- Frame of a robot's tower. It carries a lifting pole and its drive. 150 a year.
- Datum: deck top, on the robot's centre; x to the left, y rearward, mm.
- Foot bracket, 197.7 wide, M6 threads in its sides: y -73 and 17, heights 44 and 84.
- Pole: 65 diameter, axis at y -15. Its rail and screw bearings need a wall at y -100, in front of the pole. The rail has 13 M5 screws, 60 apart, from height 454.
- Screw bearings and lift motor: M5 screws at x 30 and 90, heights 356, 421.5 and 1,186.5.
- A backing bar, 8 thick, lies on the wall's front. It has the M5 threads for rail, bearings and motor, and their 4 mm dowels, which stand through the wall: x 42 and 78 at the heights of bearings and motor, x 12 at heights 454, 814 and 1,174.
- Also on the wall: lift driver (M4, x -81 and 31, heights 42 and 86), network switch (M4, x -81 and -51, heights 1,305.5 and 1,452.5), two limit switches (M3, x -38, heights 470 and 488, 1,150 and 1,168), and the nose cover's 4.2 mm tapping screws (x ±28 at height 386, x ±42 at 679).
- Cross members, M4 threads in their ends: y 26 at heights 234, 949 and 1,504; y -55 and -5 at 1,676.5.
- Two code readers look out of the left side at y 13, heights 289 and 1,334, through 24 mm lenses.
- Also on the sides: the readers' M4 screws, 36 above and below each lens; an aerial's M12 stud, left, y -76, height 1,474; a cable clip's M4 screw, right, y -21, height 824.
- Flat windows are bonded to both sides. Covers leave 207 wide, y -112 to 42, height 1,692.
- All units are fitted from behind.
- Loads: 1,500 N along the lift; 124 N m at the foot.
- At this length, 4 mm plate bends no tighter than 6 inside.

Fitting from behind and flat sides for the windows lead to a channel: a web in front for rail and screw, and two flanges. It is 206 mm wide, 142 mm deep and 1,691 mm long.

I bend it from 4 mm 5052-H32, which takes the 6 mm inside radius. Strength is no issue: 124 N m over a section modulus of 41,600 mm³ gives 3 MPa. The thickness comes from the threads. At 4 mm an M4 engages over a full diameter, so small units screw straight into the sheet.

The cross members' screws are countersunk, because the windows lie over them. Rail and bearing holes are plain 5.5 mm clearance, since a bent web cannot set the lift's alignment; the backing bar does. The three holes at x 90, for bearings and motor, end 0.25 mm from the left bend. Cut in the flat sheet, they would be pulled out of round, so I have them drilled after bending, from the front, where the flange isn't in the drill's way. That takes one more set-up, placed from the web's cut holes. Openings in the left flange let the reader lenses through.

The model, in FreeCAD:

```python
"""Spine. Heights here count from the floor; the deck's top, the brief's datum, lies at 266."""

import FreeCAD as App
import Part
from FreeCAD import Vector

BACK = Vector(0, 1, 0)
LEFT = Vector(1, 0, 0)
RIGHT = Vector(-1, 0, 0)
SIDES = (1, -1)  # the robot faces -y, so its left is +x
CLEAR = {3: 3.4, 4: 4.5, 5: 5.5, 6: 6.6, 8: 9}  # ISO 273 medium


def grid(dx, dy, centre=(0, 0)):
    return [(centre[0] + i * dx / 2, centre[1] + j * dy / 2) for i in SIDES for j in SIDES]


def both_sides(spots):
    return [(side * x, y) for side in SIDES for x, y in spots]


def at_y(spots, y):
    return [(x, y, z) for x, z in spots]


def at_x(spots, x):
    return [(x, y, z) for y, z in spots]


SEAM = 1
TOWER_TOP = 1958
AERIAL_AT = (-76, 1740)
DECK_Z = 256
DECK_T = 10
DECK_TOP = DECK_Z + DECK_T
COLLAR_H = 70
SPINE_W, SPINE_T, SPINE_BEND, SPINE_FRONT, SPINE_BACK = 206, 4, 6, -104, 38
WEB_Y, FLANGE_X = SPINE_FRONT + SPINE_T, SPINE_W / 2 - SPINE_T  # inner faces
FOOT_SIDE_BOLTS = grid(90, 40, (-28, 330))
TIE_Z = (500, 1215, 1770)
TIE_BOLT_Y = 26
TOP_PLATE_Z, TOP_PLATE_T, TOP_BOLT_Y = 1935, 15, (-55, -5)
TOP_BOLT_Z = TOP_PLATE_Z + TOP_PLATE_T / 2
POLE_Z = 850
LIFT_STROKE = (-100, 500)
LIFT_OVERRUN, LIFT_BUFFER = 10, (18, 28, 10)
LIFT_RANGE = (LIFT_STROKE[0] - LIFT_OVERRUN, LIFT_STROKE[1] + LIFT_OVERRUN)
RAIL_Z = 700
RAIL_W = 20
RAIL_PITCH = 60
RAIL_BOLT_Z = [RAIL_Z + 20 + k * RAIL_PITCH for k in range(13)]
DOWEL = (4, 16)  # ISO 2338
NOSE_POST_X = (28, 42)
NOSE_POST_Z = (652, 945)
SCREW_AT = (60, -50)
SCREW_Z = 700
BLOCK_H = 25
MOTOR_PLATE_H = 12
BLOCK_BOLT = 30
BLOCK_DOWEL = 18
LIFT_MOTOR_Z = 616
HIGH_BUFFER_Z = POLE_Z + COLLAR_H + LIFT_RANGE[1]
FREE_BLOCK_Z = HIGH_BUFFER_Z + LIFT_BUFFER[2]
LIMIT_X = -38
LIMIT_BOLT = 9
LOOP_TOP = (-36, 1090)
CLIP_REACH = 15
LIFT_DRIVER_BOLTS = grid(112, 44, (-25, 330))
TOWER_READER_BOLT, TOWER_READERS, TOWER_LENS = 36, [(13, 555), (13, 1600)], 24  # for the two lowest rack levels
SWITCH_BOLTS = grid(30, 147, (-66, 1645))


def holes(spots, way, d, depth, head=0, above=2):
    """The room that each hole takes; head is a countersink."""
    rooms = []
    for at in spots:
        start = Vector(*at) - way * above
        room = Part.makeCylinder(d / 2, above + depth + 0.5, start, way)
        if head:
            sink = (head - d) / 2
            room = room.fuse(Part.makeCone(head / 2 + above, d / 2, above + sink, start, way))
        rooms.append(room)
    return rooms


def rounded_block(x, front, r):
    """A block as high as the spine, with its two upright front edges rounded."""
    block = Part.makeBox(2 * x, SPINE_BACK - front, TOWER_TOP - SEAM - DECK_TOP, Vector(-x, front, DECK_TOP))
    bends = [e for e in block.Edges if e.BoundBox.ZLength > 1 and e.CenterOfMass.y < front + 1]
    return block.makeFillet(r, bends)


NOSE_POSTS = both_sides(list(zip(NOSE_POST_X, NOSE_POST_Z)))
BLOCK_BOLT_Z = (SCREW_Z - BLOCK_H / 2, FREE_BLOCK_Z + BLOCK_H / 2, LIFT_MOTOR_Z + MOTOR_PLATE_H / 2)
BLOCK_BOLTS, BLOCK_DOWELS = ([(SCREW_AT[0] + side * x, z) for z in BLOCK_BOLT_Z for side in SIDES] for x in (BLOCK_BOLT, BLOCK_DOWEL))
DOWELS = BLOCK_DOWELS + [((RAIL_W + DOWEL[0]) / 2, z) for z in RAIL_BOLT_Z[::6]]  # the rail is pushed against the last three
LIMIT_Z = (POLE_Z + LIFT_STROKE[0] - 5, POLE_Z + COLLAR_H + LIFT_STROKE[1] + 5)
LIMIT_BOLTS = [(LIMIT_X, z + side * LIMIT_BOLT) for z in LIMIT_Z for side in SIDES]
TOWER_READER_BOLTS = [(y, z + side * TOWER_READER_BOLT) for y, z in TOWER_READERS for side in SIDES]
FLANGE_BOLTS = [(TIE_BOLT_Y, z) for z in TIE_Z] + [(y, TOP_BOLT_Z) for y in TOP_BOLT_Y]
LOOP_CLIP_BOLT = (LOOP_TOP[0] + CLIP_REACH, LOOP_TOP[1])

# web
SPINE_HOLES = holes(at_y([(0, z) for z in RAIL_BOLT_Z] + DOWELS, SPINE_FRONT), BACK, CLEAR[5], SPINE_T)
SPINE_HOLES += holes(at_y(NOSE_POSTS, SPINE_FRONT), BACK, CLEAR[4], SPINE_T)
SPINE_HOLES += holes(at_y(LIMIT_BOLTS, SPINE_FRONT), BACK, 3, SPINE_T)
SPINE_HOLES += holes(at_y(BLOCK_BOLTS, SPINE_FRONT), BACK, CLEAR[5], SPINE_T)  # the three at x 90 are drilled after bending
SPINE_HOLES += holes(at_y(SWITCH_BOLTS + LIFT_DRIVER_BOLTS, SPINE_FRONT), BACK, 4, SPINE_T)

# flanges
SPINE_HOLES += holes(at_x(FOOT_SIDE_BOLTS, -SPINE_W / 2), LEFT, CLEAR[6], SPINE_W)
SPINE_HOLES += holes(at_x([AERIAL_AT], SPINE_W / 2), RIGHT, 13, SPINE_T)
SPINE_HOLES += holes(at_x(TOWER_READERS, SPINE_W / 2), RIGHT, TOWER_LENS + 0.6, SPINE_T)
SPINE_HOLES += holes(at_x(TOWER_READER_BOLTS, SPINE_W / 2), RIGHT, 4, SPINE_T)
SPINE_HOLES += holes(at_x([LOOP_CLIP_BOLT], -SPINE_W / 2), LEFT, 4, SPINE_T)
for side in SIDES:
    SPINE_HOLES += holes(at_x(FLANGE_BOLTS, side * SPINE_W / 2), Vector(-side, 0, 0), CLEAR[4], SPINE_T, head=9.2)

spine = rounded_block(SPINE_W / 2, SPINE_FRONT, SPINE_BEND + SPINE_T)
spine = spine.cut(rounded_block(FLANGE_X, WEB_Y, SPINE_BEND))
spine = spine.cut(SPINE_HOLES)

result = spine
Part.show(result)
```
